Inside each drone battery a protection board, 64 x 41 mm and 1 mm thick, stands in front of six cells. It is fixed to them before the block is lowered into its case, and needs something to hold it there and keep it off live metal.

Two copper links, 30.7 x 10 x 0.3 mm, are welded across the cells' front ends. Measured from the board's lower edge and its middle, their centres are 10.8 mm up and 10.85 mm to the right, and 32.5 mm up and 10.85 mm to the left. The gap from link to board is 1.5 mm. Weld spots make the links uneven, and the board with its parts weighs about 15 g. The pack's socket is soldered to the board's front, low down, and the drone's five blades push it upward each time the pack is plugged in: about 25 N, at an estimated 5 N a blade. Each link gets one piece: 1,600 a year.

A rigid block would rock on the weld spots, so I cut the spacer from foam, which beds over them and insulates. It is bonded on both faces, to the link and to the board.

Its thickness is the gap, 1.5 mm. The outline is 28.7 x 8 mm, which stays 1 mm inside the link all round, so it still lies wholly on copper if it is placed a little askew. Two of them give 460 mm² of bond, and stand on opposite sides of its middle, one high and one low, so that it can't tip. The board's weight is nothing to them, but the blades' 25 N shears them by 0.054 N/mm². A soft sponge would give way and leave the push to the soldered leads, so the foam must be a structural acrylic foam tape, sticky on both faces and 1.5 mm thick in all. Such tapes are commonly allowed about 0.08 N/mm² under short loads.

Corners are rounded by 1 mm. A laser cuts the pieces from sheet, with no tool to pay for.

The part in CadQuery (millimetres):

```python
"""Board spacer. The origin is the middle of its face on the link, and z runs toward the board."""

import cadquery as cq

CELL_PITCH = 21.7
CELL_Y = -31.6
LINK_T = 0.3
PACK_BOARD_Y = -33.4

# holds the board on the cell block, which is wired before it goes into the case
spacer = (
    cq.Workplane("XY")
    .box(CELL_PITCH + 7, 8, CELL_Y - LINK_T - PACK_BOARD_Y, centered=(True, True, False))
    .edges("|Z")
    .fillet(1)
)

result = spacer
```
